Design the metal core of a driven rail wheel for a travelling hoist. A urethane tread, 50 mm wide and 200 mm in outside diameter, is moulded onto it; inside, it slides onto a 25 mm shaft, ground to 24.96 mm, with an 8 x 7 mm parallel key, 63 mm long and sunk 4 mm into the shaft. The wheel carries 1.35 kN and may have to pass 162 N m alone if it jams while the motor pulls double torque. There is 48 mm of free shaft beside the wheel on its inner side. Splash is corrosive, and 80 are needed each year.

The key sets the hub's length. A bore as wide as the tread would leave part of a 63 mm key outside, so a 55 mm boss adds 20 mm on the inner side and makes the bore 70 mm. At 162 N m the key's flank sees 162/0.0125 = 13 kN on 3 x 55 mm, or 79 MPa, which suits C45 steel. An M8 set screw in the boss presses on the key.

The rim is 188 mm across, leaving about 6 mm of urethane. Two grooves, 8 mm wide and 1.5 mm deep, lock the tread sideways.

Eight 24 mm holes on a 60 mm radius take out 1.4 kg.

The hub is turned from a sawn slug in two chuckings, then broached. Zinc protects it, except on the rim, which is knurled, blasted and primed for the bond.

The part in build123d (millimetres):

```python
"""Drive hub."""

import math
from build123d import *

KEY = {25: (8, 7, 4), 35: (10, 8, 5)}  # DIN 6885 width, height and depth in the shaft
KEY_ROOM = 0.3
EDGE = 1
WHEEL_W = 50
HUB_D = 188
RIM_GROOVE, RIM_GROOVE_AT = (8, 1.5), 14  # two grooves and a knurl, which is not drawn, key the tread to its rim
WHEEL_BOSS, WHEEL_SCREW_AT = (55, 20), 35
LIGHTEN_D, LIGHTEN_R, LIGHTEN_N = 24, 60, 8
DRIVE_D = 25
LOW = (Align.CENTER, Align.CENTER, Align.MIN)
DOWN = (0, 0, -1)
LEFT = (-1, 0, 0)


def drill(points, way, d, depth):
    """Holes of diameter d that start at the points and run along way."""
    with Locations(*[Plane(p, z_dir=way).location for p in points]):
        Cylinder(d / 2, depth, align=LOW, mode=Mode.SUBTRACT)


def block(xs, ys, zs, mode=Mode.ADD):
    with Locations((sum(xs) / 2, sum(ys) / 2, sum(zs) / 2)):
        Box(abs(xs[1] - xs[0]), abs(ys[1] - ys[0]), abs(zs[1] - zs[0]), mode=mode)


def half_section(*points):
    """The half section (r, z) of a round piece."""
    with BuildSketch(Plane.XZ) as section:
        with BuildLine():
            Polyline(*points, close=True)
        make_face()
    return section.sketch


def hub_keyway(bore, z0, z1):
    width, height, depth = KEY[bore]
    block((0, bore / 2 + height - depth + KEY_ROOM), (-width / 2, width / 2), (z0, z1), Mode.SUBTRACT)


def lightening_holes():
    return [(LIGHTEN_R * math.cos(a), LIGHTEN_R * math.sin(a), WHEEL_W / 2) for a in (math.tau * (k + 0.5) / LIGHTEN_N for k in range(LIGHTEN_N))]


def rim_line():
    """The grooved face between a hub and its tread, as (r, z) with z rising."""
    rim, (width, depth) = HUB_D / 2, RIM_GROOVE
    grooves = [(rim - sunk, at + side * width / 2) for at in (-RIM_GROOVE_AT, RIM_GROOVE_AT) for sunk, side in ((0, -1), (depth, -1), (depth, 1), (0, 1))]
    return [(rim, -WHEEL_W / 2), *grooves, (rim, WHEEL_W / 2)]


r, boss, face = DRIVE_D / 2, WHEEL_BOSS[0] / 2, WHEEL_W / 2
end = -face - WHEEL_BOSS[1]
with BuildPart() as part:
    revolve(half_section((r, end + EDGE), (r + EDGE, end), (boss - EDGE, end), (boss, end + EDGE), (boss, -face), *rim_line(), (r + EDGE, face), (r, face - EDGE)), Axis.Z)
    hub_keyway(DRIVE_D, end, face)
    drill([(boss, 0, -WHEEL_SCREW_AT)], LEFT, 8, boss - r)
    drill(lightening_holes(), DOWN, LIGHTEN_D, WHEEL_W)

result = part.part
```
